- Holds the end of a fixed gear axle in a servo's glass-filled nylon case. Three per servo, 300,000 a year.
- Axle: hardened pin, ground to 1.495 mm, entering at least 1.3 mm. It doesn't turn, and is pushed in by hand.
- Seat in the nylon: round, 3.2 mm across. Where the load is worst, its lead-in ends 0.4 mm behind the exposed face.
- Worst side load: 135 N at stall.
- A gear's end face, turning at up to 4,000 rpm, may touch the exposed face.
- In two of the three places the bush comes down onto axles that already stand, out of sight.
- Grease, -20 to 60 C.

Straight in nylon, the pin would press with 135 / (1.5 x 1.3), about 70 MPa, and work its hole oval. A bush 3.23 mm across and 1.5 long brings that to about 45 MPa, counted over the 0.95 mm between the seat's lead-in and the bush's far chamfer.

Brass C360 suits it: it turns fast from bar, which counts at 300,000 a year, and a greased steel gear can rub on its face.

The outside is knurled and 0.03 mm over the seat, so it bites into the nylon. The bore is reamed to 1.50 mm, a push fit on the pin that adds almost nothing to the gear centres.

Both ends of the bore are countersunk 0.3 mm, so the bush finds a standing axle and can't be fitted wrong way round. A flat ring is left between countersink and outer chamfer for the gear to run against.

CAD program (CadQuery, mm):

```python
"""Axle bush."""

import cadquery as cq

SEAM_BREAK = 0.15
LEAD_IN = 0.3
BUSH_BORE = 1.5
BUSH_D, BUSH_L, BUSH_PRESS = 3.2, 1.5, 0.03  # knurled outside


def bore(diameter, length, lead_in):
    """A through bore up from z = 0, countersunk at both ends."""
    r = diameter / 2
    return (
        cq.Workplane("XZ")
        .polyline([(0, 0), (r + lead_in, 0), (r, lead_in), (r, length - lead_in), (r + lead_in, length), (0, length)])
        .close()
        .revolve(360, (0, 0), (0, 1))
    )


bush = (
    cq.Workplane("XY")
    .circle((BUSH_D + BUSH_PRESS) / 2)
    .extrude(BUSH_L)
    .edges("%CIRCLE")
    .chamfer(SEAM_BREAK)
    .cut(bore(BUSH_BORE, BUSH_L, LEAD_IN))
)

result = bush
```
